Water rises through a ring-shaped gap and has to leave as a flat fan, 25° above the lawn. This part turns it, and its fixed edge marks one side of the watered arc.

Heights are from the top of the nozzle body, which is ABS:
- The body's central sleeve is 8.6 mm outside. Its bore is 6.1 mm, narrowing to 5.7 mm between 3 and 5.5 mm down. It has a keyway 2.05 mm wide and 1.8 mm deep. This part is fixed in it permanently.
- A turning collar below has a lip of 5.2 mm inner radius. Shut, the lip's inner edge climbs from 5.6 to 7.1 mm in one turn, sloping up outward at 25°. Seen from above, it climbs anticlockwise and starts a quarter turn before the keyway. It must touch this part all round.
- A stainless M3 screw, shank 2.7 mm, comes up through the middle. It moves 3 mm, must hold any setting and must not leak. A 3 mm screwdriver reaches it from above.

Upward thrust is 96 N at 4.5 bar. Fingers grip the part to unscrew the nozzle. 200,000 a year.

To close against the collar at every point, the underside is a one-turn spiral of 1.5 mm lead on a 25° cone. Its step is the fixed edge of the fan.

The material is ABS, so that the 6 mm stem welds ultrasonically into the body's ABS sleeve. The weld covers about 41 mm². The stem's own section is smaller, about 18 mm², and 96 N gives 5.3 MPa there. A 2 mm key sets the spiral in step with the collar's thread before welding.

The screw forms its thread in a plain 2.55 mm hole, 6 mm long, which both brakes and seals it. Above is a 3.7 mm counterbore for the screwdriver.

The disc is 24.2 mm across, with 40 notches for the fingers. Its top is hollowed between four ribs, because a solid disc would sink as it cooled and spoil the spiral. Everything draws along the axis, so a two-part mould without slides is enough.

CAD program (FreeCAD, mm):

```python
"""Deflector. Heights count from 10.5 mm below the top of the nozzle body, which is at BODY_TOP."""

from math import radians, tan
import FreeCAD as App
import Part
from FreeCAD import Vector

ARC_PITCH = 1.5
SCREW_PILOT = 2.55
BODY_TOP = 10.5
STEM_R = 3
STEM_END = 5
KEY_W = 2
KEY_H = 1.5
COLLAR_TOP = 16.2
BAND_R = 10
BAND_LOW = 18.3
DISC_R = 12.1
DISC_UNDER = 21.1
DISC_TOP = 23.5
DISC_NOTCHES = 40
SPRAY_ANGLE = 25
HUB_R, DISH_R, SCREW_BOSS_R, BLADE_R, SHANK_ROOM_R, BOSS_THREAD = 4.4, 8.6, 2.9, 1.85, 1.7, (12.5, 18.5)

ORIGIN = Vector(0, 0, 0)
AXIS = Vector(0, 0, 1)


def outline(*corners):
    """A half section through corners (radius, height)."""
    points = [Vector(r, 0, z) for r, z in corners]
    return Part.makePolygon(points + points[:1])


def revolved(*corners):
    """The half section through corners, turned about the axis."""
    return Part.Face(outline(*corners)).revolve(ORIGIN, AXIS, 360)


def spiral_z(r):
    """Height of the deflector's underside at radius r, at the low side of its step."""
    return BAND_LOW - (BAND_R - r) * tan(radians(SPRAY_ANGLE))


def floor(r):
    """Corner of the dish's floor at radius r."""
    return (r, spiral_z(r) + ARC_PITCH + 1.4)


inner, outer, (low, high) = HUB_R - 1, BAND_R + 0.3, BOSS_THREAD

# the hollow in the top, between four ribs
dish = revolved(
    (SCREW_BOSS_R - 0.1, DISC_TOP), floor(SCREW_BOSS_R), floor(DISH_R), (DISH_R + 0.1, DISC_TOP)
)
floor_edges = [
    e for e in dish.Edges if isinstance(e.Curve, Part.Circle) and e.Curve.Center.z < DISC_TOP - 0.1
]
dish = dish.makeFillet(0.5, floor_edges).rotated(ORIGIN, AXIS, 45)
rib_section = [
    Vector(-BAND_R, y, z)
    for y, z in [
        (1.15 / 2, COLLAR_TOP),
        (0.5, DISC_TOP - 0.5),
        (-0.5, DISC_TOP - 0.5),
        (-1.15 / 2, COLLAR_TOP),
    ]
]
rib = Part.Face(Part.makePolygon(rib_section + rib_section[:1])).extrude(Vector(2 * BAND_R, 0, 0))
for angle in (45, 135):
    dish = dish.cut(rib.rotated(ORIGIN, AXIS, angle))

# The spiral underside, cut by half a turn at a time
helix = Part.Wire(Part.makeHelix(ARC_PITCH, ARC_PITCH / 2, 10))
half = helix.makePipeShell(
    [outline((inner, spiral_z(inner)), (outer, spiral_z(outer)), (outer, BODY_TOP), (inner, BODY_TOP))],
    True,
    True,
)
band = revolved(
    (inner + 0.3, spiral_z(HUB_R) - 1),
    (BAND_R, BAND_LOW - 0.5),
    (BAND_R, DISC_UNDER),
    (inner + 0.3, DISC_UNDER),
)
band = band.cut(half)
band = band.cut(half.rotated(ORIGIN, AXIS, 180).translated(Vector(0, 0, ARC_PITCH / 2)))

# Stem, hub and disc
core = revolved(
    (0, STEM_END),
    (STEM_R - 0.2, STEM_END),
    (STEM_R - 0.04, STEM_END + 0.3),
    (STEM_R + 0.02, BODY_TOP),
    (HUB_R - 0.1, BODY_TOP),
    (HUB_R + 0.05, DISC_UNDER),
    (DISC_R, DISC_UNDER),
    (DISC_R - 0.05, DISC_TOP),
    (0, DISC_TOP),
)
rim = [e for e in core.Edges if isinstance(e.Curve, Part.Circle) and e.Curve.Center.z > DISC_TOP - 0.1]
core = core.makeFillet(1, rim)

# Grip grooves around the disc
start = Vector(DISC_R + 0.2, 0, DISC_UNDER - 0.2)
end = Vector(DISC_R + 0.05, 0, DISC_TOP)
rod = Part.makeCylinder(0.5, (end - start).Length, start, end - start)
notches = [rod.rotated(ORIGIN, AXIS, (i + 0.5) * 360 / DISC_NOTCHES) for i in range(DISC_NOTCHES)]

# A key sets the spiral in step with the body's thread; over the screw's thread is room for a 3 mm blade
key_section = [
    Vector(x, HUB_R - 0.4, z)
    for x, z in [
        ((KEY_W - 0.05) / 2, BODY_TOP - KEY_H),
        (KEY_W / 2, BODY_TOP),
        (-KEY_W / 2, BODY_TOP),
        (-(KEY_W - 0.05) / 2, BODY_TOP - KEY_H),
    ]
]
key = Part.Face(Part.makePolygon(key_section + key_section[:1])).extrude(
    Vector(0, -(HUB_R - 0.4 - SHANK_ROOM_R), 0)
)
bore = revolved(
    (0, STEM_END),
    (SHANK_ROOM_R + 0.08, STEM_END),
    (SHANK_ROOM_R, low - 0.6),
    (SCREW_PILOT / 2 + 0.03, low),
    (SCREW_PILOT / 2 - 0.03, high),
    (BLADE_R, high),
    (BLADE_R + 0.05, DISC_TOP),
    (0, DISC_TOP),
)

result = band.fuse(core).removeSplitter().cut(notches).cut(dish).fuse(key).cut(bore)
Part.show(result)
```
